We need the surface that carries a profile rail on the beams of a robot floor track. The beam is a 139.7 mm square steel tube, flat for 55 mm either side of its centreline, and true to only 1 mm once welded and straightened. The rail must lie far truer than that.

From the tube's centreline, the rail's middle is 15 mm outboard. The rail is 34 mm wide, with M8 screws every 80 mm that reach 8 mm below its foot. On one of the two beams, 6 mm pins every 480 mm touch the rail's outboard side and go 11 mm deep.

In an emergency stop one guide block, 138 mm long, pulls up with about 23 kN. These seats cover 7.68 m of each beam. How you divide that is up to you; divided into eight per beam, it comes to 400 pieces a year.

The tube can't be trusted to 1 mm, so the seat has to be machined after welding. I saw it from 50.8 × 15.9 mm S355 flat bar, weld it on, and face it to 12.4 mm once the beam is relieved and straightened. The 3.5 mm of stock covers the tube's error.

Each seat is 959 mm long with a 1 mm gap to the next. The 960 mm step is twelve screw pitches and two pin pitches, so every seat has the same holes: twelve M8 and two of 6 mm. Short lengths also pull the tube less as they are welded.

The pins stand 20 mm off the rail's middle, so a half-width of 25.4 mm leaves 2.4 mm of steel outside them. The 12.4 mm thickness holds their 11 mm.

A lifted block hangs on about two screws, 11.5 kN each. Over a thread cylinder of π × 8 × 8 mm that is 57 MPa. The seats for both beams are alike; on one beam the pin holes stay empty.

The part in FreeCAD (millimetres):

```python
"""Rail seat. The origin is on the tube's top face, at one end of the seat and under the rail's middle,
15 mm outboard of the tube's centreline. On the beam with the pins, Y points outboard."""

import FreeCAD as App
import Part
from FreeCAD import Vector

FEET = 14
FOOT_PITCH = 700
FOOT_XS = [FOOT_PITCH * ((FEET - 1) / 2 - i) for i in range(FEET)]
JOINT_X = FOOT_XS[6]  # the two sections of each beam meet over this foot
SEAT_T = 12.4
SEAT_GAP = 1
RAIL_SEAT_W, RAIL_SEAT_PITCH = 50.8, 960
RAIL_SEAT_XS = [JOINT_X + RAIL_SEAT_PITCH * k for k in range(-4, 5)]
RAIL_W = 34
RAIL_PITCH = 80
RAIL_START = 4615
RAIL_LONG, RAIL_SHORT = 3600, 1840  # the joints of the two runs are staggered
RAIL_RUN = 2 * RAIL_LONG + RAIL_SHORT
RAIL_SCREW_XS = [RAIL_START - RAIL_PITCH * (i + 0.5) for i in range(RAIL_RUN // RAIL_PITCH)]
DATUM_D = 6
DATUM_XS = [x - RAIL_PITCH / 2 for x in RAIL_SCREW_XS[2::6]]
DATUM_Y = RAIL_W / 2 + DATUM_D / 2

length = RAIL_SEAT_PITCH - SEAT_GAP
start = RAIL_SEAT_XS[0]


def seat_holes():
    """M8 holes and datum pin holes, from the seat's far end and its middle line."""

    def row(xs, y):
        return [(x - start, y) for x in xs if 0 < x - start < length]

    return row(RAIL_SCREW_XS, 0), row(DATUM_XS, DATUM_Y)


seat = Part.makeBox(length, RAIL_SEAT_W, SEAT_T, Vector(0, -RAIL_SEAT_W / 2, 0))
drills = []
for holes, d in zip(seat_holes(), (8, DATUM_D)):
    for x, y in holes:
        drills.append(Part.makeCylinder(d / 2, SEAT_T + 2, Vector(x, y, -1)))

result = seat.cut(drills)
Part.show(result)
```
